The man guiding a windscreen on our lifter steers with one hand at the main handle and needs a hold for the other, out on the gripper's arm. Please design that handhold.

It stands on a steel plate, 54 mm square, which is clamped to the arm afterwards. Two M5 countersunk screws come up through the plate, 14 mm either side of its centre on a line square to the arm, and reach 7 mm above it. The hold should lie along that line.

Four fingers in a thin glove need about 100 × 25 mm. He may pull with 300 N in any direction. Keep it light, since it rides at the end of a balanced arm, and leave nothing sharp near glass or hands. Forty a year.

A closed loop gives a hold from any side and has no free end to catch on glass. It is 130 × 42 mm outside with 7 mm walls, which leaves a 116 × 28 mm opening for gloved fingers. It is 25 mm wide, with 14 mm outer corner radii and 1 mm chamfers round every edge.

The 7 mm wall matches the screws' reach, so they use their full thread in two M5 holes, 28 mm apart. The holes sit 8 mm off the loop's middle.

Pulled straight off with 300 N, each end of the loop carries 150 N. The longer side overhangs its screw by 55 mm, which makes 8.3 Nm. Across the tapped hole that gives 51 MPa, a fraction of what 6061-T6 bears.

Aluminium keeps it light. At forty a year it is milled from flat bar in three set-ups, with no tooling to pay for.

CAD program (build123d, mm):

```python
"""Grip. A loop for the second hand; it stands on its -y side."""

from build123d import *

GRIP_L, GRIP_H, GRIP_W = 130, 42, 25
GRIP_WALL, GRIP_CORNER, GRIP_HOLES = 7, 14, 28
GRIP_RISE = 8
X = Vector(1, 0, 0)
Y = Vector(0, 1, 0)
LOW = (Align.CENTER, Align.CENTER, Align.MIN)


def facing(point, way, across=None):
    """A place whose z points along way."""
    way = Vector(way)
    return Location(Plane(origin=Vector(point), z_dir=way, x_dir=across or (Y if abs(way.X) > 0.9 else X)))


GRIP_SCREWS = [(0, -GRIP_HOLES / 2), (0, GRIP_HOLES / 2)]

with BuildPart() as part:
    with BuildSketch():
        RectangleRounded(GRIP_L, GRIP_H, GRIP_CORNER)
        RectangleRounded(GRIP_L - 2 * GRIP_WALL, GRIP_H - 2 * GRIP_WALL, GRIP_CORNER - GRIP_WALL, mode=Mode.SUBTRACT)
    extrude(amount=GRIP_W)
    chamfer(part.edges().group_by(Axis.Z)[0] + part.edges().group_by(Axis.Z)[-1], 1)
    with Locations(*[facing((y + GRIP_RISE, 0, GRIP_W / 2), -Y) for _, y in GRIP_SCREWS]):
        Cylinder(2.5, GRIP_H, align=LOW, mode=Mode.SUBTRACT)

result = part.part
```
